The right flank of a street sweeper's hood has a large service opening, and this is the outer skin of its door; 200 a year. From the door's lower rear corner, forward and up in mm, its outline has corners at (0, 0), (1285, 0), (1285, 208), (1110, 298), (670, 454), (300, 530) and (0, 503), rounded in that order by 20, 60, 60, 600, 1500, 900 and 30 mm, with 3.5 mm of gap around it. The skin must continue the flank's crown, of 14 m radius lengthwise and 1.8 m in height. Around the crown the hood turns inward, and the skin with it: its edge lies up to about 97 mm further in than the crown's highest point at the top, 65 mm at the front and 47 mm at the bottom. Inside, it is bonded to two upright ribs, 180 mm high, at 150 and 890 mm forward and centred 188 mm up. The ribs are screwed to the door's hinged steel beam, 50 mm high and centred at the same height, whose outer face runs 37 to 42 mm behind the skin's outside between the ribs, and 33 mm behind it at the beam's rear end. A 19 mm lock sits at (460, 458). A grab bar 44 mm wide is held by M6 screws at (227, 200) and (756, 166), and a gloved hand must fit behind it. Pull: 200 N. Sun and rain.

A double-curved panel nearly 1.3 m long, at 200 a year, points to vacuum forming: one single-sided tool, then routing to the outline. I use 4 mm ABS, painted to match the hood. The frame behind carries the door, so the skin needs only to hold its shape between the ribs and to carry the bar's 200 N to them.

Hand room comes from the skin, not from a bar on tall posts. A recess lies behind the bar, 56 mm deep at its rear and 51 mm at its front, with walls sloping at 30° so that the sheet draws in without thinning badly, to about 2.8 mm on average, and releases from the tool. Its rim and floor are rounded. The recess also stiffens the middle of the panel. A gloved hand needs about 50 mm behind the bar; a recess that stopped short of the beam's place in the brief would leave it only 28 to 34 mm, room for the fingers alone. So I ask the designer of the door's frame to set the beam 22 mm further in, with hinge arms to suit, on ribs that are 22 mm longer. The beam then clears the recess by 2 mm at its rear and by more toward the front. Where the brief puts it, the beam would stand up to 20 mm into the recess, so its move must be settled before the tool is made.

The two bar holes, 7 mm, lie on the plain skin at either end of the recess, where large washers can spread the pull. The lock's hole is 19.5 mm. The upper edge turns inward with the hood's shoulder, which stiffens the long free side.

The part in CadQuery (millimetres):

```python
"""Right hood door, drawn in its place on the machine: x to the right from the centre plane, y forward from the rear axle, z up from the floor.
The lower rear corner, from which the brief measures, lies at y = -110, z = 582."""

import math
import cadquery as cq

LATCH_D = 19
SKIN = 4
SEAM_X = 355
FLANK_X = 496
STATIONS = [  # (y, z) at the seam and at the flank
    ((-538, 520), (-440, 660)), ((-543, 560), (-442, 675)), ((-543, 680), (-443, 730)),
    ((-520, 860), (-432, 830)), ((-490, 980), (-420, 890)), ((-460, 1068), (-408, 915)),
    ((-370, 1092), (-370, 920)), ((-200, 1120), (-200, 930)), ((80, 1152), (80, 936)),
    ((330, 1130), (330, 936)), ((560, 1070), (520, 920)), ((850, 985), (800, 862)),
    ((1090, 895), (1020, 800)), ((1205, 835), (1105, 760)), ((1218, 760), (1115, 730)),
    ((1218, 620), (1115, 675)), ((1205, 520), (1105, 640)),
    *(((y, 510), (b, 640)) for y, b in ((1120, 1060), (950, 950), (700, 700), (300, 300), (-100, -100), (-330, -310), (-430, -370))),
    ((-500, 512), (-415, 652))]
FACET_X, FACET_Y, FACET_Z, FACET_PLAN_R, FACET_R, CREASE_R = 494, 200, 770, 14000, 1800, 12
DOOR = ((-110, 582, 20), (1175, 582, 60), (1175, 790, 60), (1000, 880, 600), (560, 1036, 1500), (190, 1112, 900), (-110, 1085, 30))
DOOR_LAND = 397  # the top edge is flat on its inside
DOOR_LOCK = (350, 1040)
POCKET = ((140, 685, 45), (598, 680, 45), (640, 828, 45), (450, 864, 400), (180, 876, 45))
POCKET_TOP, POCKET_FLOOR, POCKET_DRAFT = 500, 438, 30  # a gloved hand fits between the bar and this floor
BAR_AT = (491.6, 342, 768)
BAR_TILT = -3.7
BAR_TOE = 0.75
BAR_SCREWS = (-225, 305)


def at_x(x):
    """The YZ plane's place at x."""
    return cq.Location(cq.Plane.named("YZ", (x, 0, 0)))


def contour(*points):
    """A polygon whose corners, given as (u, v, r), are rounded."""
    face = cq.Face.makeFromWires(cq.Wire.makePolygon([cq.Vector(u, v, 0) for u, v, _ in points], close=True))
    for u, v, r in points:
        corner = face.vertices(cq.selectors.NearestToPointSelector((u, v, 0)))
        face = face.fillet2D(r, [corner])
    return face.outerWire()


def grown(wire, by):
    return wire.offset2D(by)[0] if by else wire


def hood_outline(x, wall):
    """The hood's outline across x, drawn in by wall, in the band that turns from the seam to the flank."""
    u = (x - SEAM_X) / (FLANK_X - SEAM_X)
    mix, rate = 0.55 * u + 0.45 * u * u, (0.55 + 0.9 * u) / (FLANK_X - SEAM_X)
    ends, points = [(complex(*a), complex(*b) - complex(*a)) for a, b in STATIONS], []
    for k in range(-6, len(ends) - 6):
        near = [ends[(k + i) % len(ends)] for i in range(4)]
        for t in (0, 1 / 3, 2 / 3):
            s = 1 - t
            weights = (s**3 / 6, t**3 / 2 - t * t + 2 / 3, s**3 / 2 - s * s + 2 / 3, t**3 / 6)
            slopes = (-s * s / 2, 1.5 * t * t - 2 * t, 2 * s - 1.5 * s * s, t * t / 2)
            point, along = (sum((a + d * mix) * w for (a, d), w in zip(near, ws)) for ws in (weights, slopes))
            inward = -1j * along / abs(along)
            lean = (sum(d * w for (_, d), w in zip(near, weights)) / inward).real * rate
            p = point + inward * wall * math.hypot(1, lean)
            points.append(cq.Vector(x, p.real, p.imag))
    spline = cq.Edge.makeSpline(points, periodic=True, parameters=[float(i) for i in range(len(points) + 1)])
    return cq.Wire.assembleEdges([spline])


def facet(wall):
    """The barrel that gives the flank its crown."""
    def section(y):
        crown = [
            cq.Vector(FACET_X - wall - (y - FACET_Y) ** 2 / 2 / FACET_PLAN_R - (z - FACET_Z) ** 2 / 2 / FACET_R, y, z)
            for z in (420, 820, 1220)
        ]
        back = cq.Wire.makePolygon([crown[-1], cq.Vector(250, y, 1220), cq.Vector(250, y, 420), crown[0]])
        return cq.Wire.assembleEdges([cq.Edge.makeSpline(crown), *back.Edges()])

    return cq.Solid.makeLoft([section(y) for y in (-800, 300, 1400)])


def shoulder(wall):
    return cq.Solid.makeLoft([hood_outline(x, wall) for x in range(340, FLANK_X + 1, 39)])


def flank(wall):
    body = shoulder(wall).intersect(facet(wall)).clean().Solids()[0]
    return body.fillet(CREASE_R + SKIN - wall, body.faces(">X").Edges())


def hollow(outer, inner):
    """The skin between two bodies that are open toward the centre plane."""
    rim = cq.Face.makeFromWires(outer.faces("<X").outerWire(), [inner.faces("<X").outerWire()])
    faces = [*outer.faces("not <X").Faces(), *inner.faces("not <X").Faces(), rim]
    return cq.Solid.makeSolid(cq.Shell.makeShell(faces))


def dished(body, wall, rim_r=8, floor_r=5):
    """The body with the drafted, rounded pocket sunk in it; wall gives the tool side of the same well."""
    depth = POCKET_TOP - POCKET_FLOOR + wall
    draft = math.radians(POCKET_DRAFT)
    outline = contour(*POCKET)
    mouth = grown(outline, wall / math.cos(draft)).moved(at_x(POCKET_TOP))
    floor = grown(outline, wall / math.cos(draft) - depth * math.tan(draft)).moved(at_x(POCKET_TOP - depth))
    well = cq.Solid.makeLoft([mouth, floor], True)
    well = well.fillet(floor_r + wall, well.faces("<X").Edges())

    middle = cq.Vertex.makeVertex(*mouth.Center().toTuple())
    skin = min((f for f in body.Faces() if f.geomType() != "PLANE"), key=lambda f: f.distance(middle))
    sunk = body.cut(well).clean().Solids()[0]
    well_shell = well.Shells()[0]
    rim = []
    for edge in sunk.Edges():
        point = cq.Vertex.makeVertex(*edge.positionAt(0.5).toTuple())
        if skin.distance(point) < 0.01 and well_shell.distance(point) < 0.01:
            rim.append(edge)
    return sunk.fillet(rim_r - wall, rim)


def lock_place(body):
    """The point where the lock's line meets the body's outside, and the normal there."""
    line = cq.Edge.makeLine(cq.Vector(600, *DOOR_LOCK), cq.Vector(345, *DOOR_LOCK))
    hit = max(line.intersect(body).Vertices(), key=lambda v: v.X)
    face = min(body.Faces(), key=lambda f: f.distance(hit))
    return hit.Center(), face.normalAt(hit.Center())


def bar_holes():
    bar = cq.Location(BAR_AT) * cq.Location((0, 0, 0), (1, 0, 0), BAR_TILT) * cq.Location((0, 0, 0), (0, 0, 1), BAR_TOE)
    return [cq.Vector(*(bar * cq.Location((0, u, 0))).toTuple()[0]) for u in BAR_SCREWS]


outside = flank(0)
panel = cq.Solid.extrudeLinear(
    cq.Face.makeFromWires(contour(*DOOR).moved(at_x(DOOR_LAND))), cq.Vector(520 - DOOR_LAND, 0, 0)
)
door = cq.Workplane(obj=hollow(dished(outside, 0), dished(flank(SKIN), SKIN))).intersect(panel)

lock, normal = lock_place(outside)
door = door.cut(cq.Solid.makeCylinder((LATCH_D + 0.5) / 2, 15, lock + normal * 5, normal * -1))
for point in bar_holes():
    door = door.cut(cq.Solid.makeCylinder(7 / 2, 15, point + cq.Vector(5, 0, 0), cq.Vector(-1, 0, 0)))

result = door
```
